At every heel strike this cushion softens the blow of a 125 kg wearer, 1,230 N, in a prosthetic foot, and should give about 9 mm. It sits between an aluminium seat above and a flat sole plate below. From the middle of the seat it is 21.8 mm to the plate, measured square to the seat, and the seat tilts by 7° so that the gap opens toward the back. The seat is a channel 30 mm long fore and aft, with 3 mm lips at both ends, and 32 mm wide. Two 6 mm holes through its 3 mm roof lie 19 mm apart fore and aft. The sole plate is only pressed against the cushion and slides a little. Sweat and damp get in, at -10 to 60 °C. 1,500 are needed a year.

Nine millimetres out of 21.8 is a squeeze of about 41%. Solid rubber would bulge widely at that, so I choose microcellular polyurethane of 0.55 g/cm³, whose pores take up much of the volume. It has to be a polyether grade, since the polyester grades common in such foam break down in warm damp and in time crumble. It is moulded to shape.

The block is 30 mm square with corners of 12 mm radius, about 776 mm² at the top, so full weight presses on it with 1.6 MPa. The stiffness has to be confirmed by a test.

The underside is cut at 7° to the top and lies flat on the sole plate. That makes the block a wedge, about 20 mm high in front and 23.6 behind. The sides draw in by 2° downward, which frees the block from its mould.

Two pegs, 6 mm across and 3 mm long with a slight taper, enter the seat's holes. With adhesive in the channel they keep the block from creeping out; nothing ties it to the plate.

The model, in FreeCAD:

```python
"""Heel cushion. A squat wedge of microcellular polyurethane, 0.55 g/cm3, pegged and bonded in the seat's channel. It should give about 9 mm at heel strike."""

import math

import FreeCAD as App
import Part
from FreeCAD import Vector

KNEE_HEIGHT = 525
SHIN_LEAN = 7
FOOT_PYRAMID_Z = -412
SOLE_START = (-86, 4.5)
SOLE_T = 4.76
SOLE_BEND_R = 50
SOLE_RUN = [(49, 12), (50, -12), (87, 0)]
KEEL_START = (-79, SOLE_START[1] + SOLE_T)
KEEL_T = 4.76
KEEL_BEND_R = 35
KEEL_RUN = [(32, 48), (65, SHIN_LEAN - 48), (30, 0)]
STRUT_H = 56
STRUT_FLANGE = 7
STRUT_SEAT_T = 3
CUSHION_X, CUSHION_W, CUSHION_CORNER, CUSHION_PEG_D, CUSHION_PEGS = 38, 30, 12, 6, 19


def place_at(x, z, angle=0):
    return App.Placement(Vector(x, 0, z), App.Rotation(Vector(0, 1, 0), angle))


KNEE = place_at(0, KNEE_HEIGHT)
SHIN = KNEE * place_at(0, 0, -SHIN_LEAN)
ANKLE = SHIN * place_at(0, FOOT_PYRAMID_Z)


def leaf(start, thick, radius, run):
    """A bent leaf: the place where each straight begins."""
    place, places = place_at(*start), []
    for straight, bend in run:
        places.append(place)
        place = place * place_at(straight, 0)
        if bend:
            centre = radius + thick if bend > 0 else -radius
            place = place * place_at(0, centre, -bend) * place_at(0, -centre)
    return places


def rounded_square(width, corner, z):
    """A square wire with round corners, centred on the Z axis."""
    h = width / 2
    s = h - corner
    d = s + corner * math.sqrt(0.5)
    edges = []
    for turn in range(4):
        side = Part.LineSegment(Vector(h, -s, z), Vector(h, s, z)).toShape()
        arc = Part.Arc(Vector(h, s, z), Vector(d, d, z), Vector(s, h, z)).toShape()
        for edge in (side, arc):
            edge.rotate(Vector(0, 0, 0), Vector(0, 0, 1), 90 * turn)
            edges.append(edge)
    return Part.Wire(edges)


SOLE_FLATS = leaf(SOLE_START, SOLE_T, SOLE_BEND_R, SOLE_RUN)
KEEL_FLATS = leaf(KEEL_START, KEEL_T, KEEL_BEND_R, KEEL_RUN)
SHIN_ON_KEEL = (KEEL_FLATS[-1].inverse() * ANKLE).Base  # the ankle joint, seen from the last straight of the foot's upper spring, which carries the seat
FOOT_SEAT = KEEL_T + STRUT_FLANGE - SHIN_ON_KEEL.z
HEEL_Z = SOLE_FLATS[-1].Base.z
HEEL_STRUT = ANKLE * place_at(0, FOOT_SEAT)
CUSHION_SEAT = place_at(CUSHION_X, -STRUT_H)

sole = (HEEL_STRUT * CUSHION_SEAT).inverse() * place_at(0, HEEL_Z + SOLE_T)
inset = CUSHION_W * math.tan(math.radians(2))
cushion = Part.makeLoft(
    [
        rounded_square(CUSHION_W, CUSHION_CORNER, 0),
        rounded_square(CUSHION_W - 2 * inset, CUSHION_CORNER - inset, -CUSHION_W),
    ],
    True,
    True,
)
below = Part.makeBox(400, 400, 50, Vector(-200, -200, -50))
cushion = cushion.cut(below.transformed(sole.toMatrix()))
pegs = [
    Part.makeCone(CUSHION_PEG_D / 2, CUSHION_PEG_D / 2 - 0.2, STRUT_SEAT_T, Vector(x, 0, 0))
    for x in (-CUSHION_PEGS / 2, CUSHION_PEGS / 2)
]
cushion = cushion.multiFuse(pegs).removeSplitter()

result = cushion
Part.show(result)
```
